A toothed wheel has to drive a mower's rubber track from inside. The track has a 90 mm pitch, which holds at steel cords 11 mm under its inner face. Its windows between the steel links are 50 mm long, 20 mm wide and 18 mm deep, and the guide ribs beside them leave a gap of 22 mm at their feet. The wheel sits on a hub with a 49.8 mm seat. The peak torque is 300 N m, either way, and one turn should move the mower about 0.8 m. It runs in sand, mud and cut grass. 400 are needed a year.

Nine teeth at 90 mm pitch give 810 mm a turn. The cords then lie at 810 / 2π = 129 mm, and the rim, 11 mm further in, at 118 mm.

The wheel is one 15 mm plate of S355, laser-cut. That thickness leaves 2.5 mm a side in the windows and 3.5 mm a side at the ribs' feet. The teeth stand 15 mm high, 3 mm short of the windows' floor. They taper to 14 mm at the tip and are rounded by 4 mm, so that they enter and leave without catching.

The pull is 300 / 0.129 = 2.3 kN. If one tooth takes all of it at the tip, its 29 x 15 mm root sees 17 MPa; the thickness is really there for wear. Six 54 mm holes save mass and let mud out. The 50 mm bore slips over the hub and is welded there.

The model, in CadQuery:

```python
"""Sprocket."""

from math import pi
import cadquery as cq

DISC = 15
LINK_PITCH = 90
CORD = 11  # the pitch holds at the steel cords, so deep under the inner face
TEETH, TOOTH_H, TOOTH_ROOT, TOOTH_TIP = 9, 15, 32, 14
SPROCKET_R = round(TEETH * LINK_PITCH / (2 * pi)) - CORD
SPROCKET_HUB_D = 50


def make_sprocket():
    base = cq.Workplane("XY").workplane(offset=-DISC / 2)
    tooth = (
        base.polyline([
            (SPROCKET_R - 3, -TOOTH_ROOT / 2),
            (SPROCKET_R + TOOTH_H, -TOOTH_TIP / 2),
            (SPROCKET_R + TOOTH_H, TOOTH_TIP / 2),
            (SPROCKET_R - 3, TOOTH_ROOT / 2),
        ])
        .close()
        .extrude(DISC)
    )
    sprocket = base.circle(SPROCKET_R).extrude(DISC)
    for i in range(TEETH):
        sprocket = sprocket.union(tooth.rotate((0, 0, 0), (0, 0, 1), i * 360 / TEETH))
    return (
        sprocket.edges("|Z").fillet(4)
        .faces(">Z").workplane(origin=(0, 0, 0))
        .hole(SPROCKET_HUB_D)
        .polarArray(72, 0, 360, 6)
        .hole(2 * 27)
    )


result = make_sprocket()
```
